One shape of pad does two jobs in a small racing quadcopter, so 10,000 are needed a year. On top of the frame plate it holds the 33 x 22 mm controller board, about 3 g, centred at x -8 mm from the plate's centre, x forward. The board's connectors have pins from 8.4 mm off the centreline outward, and battery joints at x -22. Under the plate the same pad cushions a removable 40 x 20 x 8 mm cell, pressed on by a rubber band. The plate has two windows, 20 x 9.5 mm, centred at x -3.5, y ±6.5, and a slot that starts at x 9; a camera part moves in the slot and reaches 1 mm below the plate. On top, at most 2.3 mm may separate plate and board. A hard landing pulls on the board with about 7.5 N.

Adhesive foam tape holds the board without screws and softens knocks to it; die-cutting gives the shape in one stroke. Both faces stick, so under the plate the pad keeps its liner on the cell's side; without it the cell would be bonded, and could be bent when it is pulled off.

The pad is 26 x 14 mm, placed with its middle at x -5. Its front edge is then 1 mm short of the slot, its rear edge 4 mm ahead of the battery joints, and its sides 1.4 mm inside the connector pins. Beside the plate's windows about 160 mm² still bond, so a landing pulls with 7.5 N / 160 mm² = 0.05 MPa.

The thickness is 1.5 mm. Below the plate that keeps the cell 0.5 mm clear of the moving camera part as long as the foam is unpressed, and above it the solder points stay off the metal with 0.8 mm of the height to spare. The rubber band takes up some of the 0.5 mm: its squeeze at the slot must stay below that, a third of the thickness, so the tape has to be a firm one, and the gap is still to be checked with a cell strapped on. Corners have a 1 mm radius.

The model, in CadQuery:

```python
"""Controller pad. The origin is the middle of its lower face, which sits at x -5 from the plate's centre."""

import cadquery as cq

FOAM = 1.5
PAD_R = 1
FC_PAD = (26, 14)
size = FC_PAD
thickness = FOAM

result = (
    cq.Workplane("XY")
    .rect(*size)
    .extrude(thickness)
    .edges("|Z")
    .fillet(PAD_R)
)
```
